Before each weld, a valve squirts wetting agent at the end of the waiting stud, and this part carries the liquid there. The valve's outlet faces straight down and grips a 6.35 mm tube, 8 mm deep. From the outlet's centre, the stud's end waits 80 mm forward and 152.5 mm down, on a vertical electrode 13 mm across. The plate that carries the valve has its rear face 15 mm forward and ends 8 mm down. A sensor beside the electrode starts 36 mm forward and comes as low as 85 mm down when the head moves. The electrode itself drops 25 mm for the weld, and nothing may touch it. The liquid is water-based, and weld spatter flies about. Two hundred are needed each year.

Stainless 304 resists the water-based agent and the spatter, and a thin tube holds its own shape from the valve's grip. The outside diameter is the valve's 6.35 mm, with a 0.9 mm wall.

One bend is enough. The tube runs straight for 78 mm, 8 mm of it in the valve, which takes it below the plate. It then bends 48° at 22 mm radius, about 3.5 diameters, and runs straight for another 72 mm. Seen from the side, it passes about 17 mm clear of the sensor at its lowest.

The open end points 42° below level. Its line crosses the electrode's axis 151.8 mm below the outlet, within 1 mm of the stud's end. The end stops about 26 mm short of that point, which leaves 10 mm between tube and electrode as the electrode drops past.

CAD program (CadQuery, mm):

```python
"""Spray tube. The origin is its top end, 8 above the valve's outlet; x points forward to the electrode, z up."""

import math
import cadquery as cq


def polar(radius, angle, centre=(0, 0)):
    return centre[0] + radius * math.cos(math.radians(angle)), centre[1] + radius * math.sin(math.radians(angle))


SPRAY_TUBE, SPRAY_WALL, SPRAY_RUNS, SPRAY_BEND = 6.35, 0.9, (78, 72), (48, 22)

angle, radius = SPRAY_BEND
bend = [polar(radius, 180 + a, (radius, -SPRAY_RUNS[0])) for a in (0, angle / 2, angle)]
path = (
    cq.Workplane("XZ")
    .moveTo(0, 0)
    .lineTo(*bend[0])
    .threePointArc(bend[1], bend[2])
    .lineTo(*polar(SPRAY_RUNS[1], angle - 90, bend[2]))
)
nozzle = (
    cq.Workplane("XY")
    .circle(SPRAY_TUBE / 2)
    .circle(SPRAY_TUBE / 2 - SPRAY_WALL)
    .sweep(path)
)

result = nozzle
```
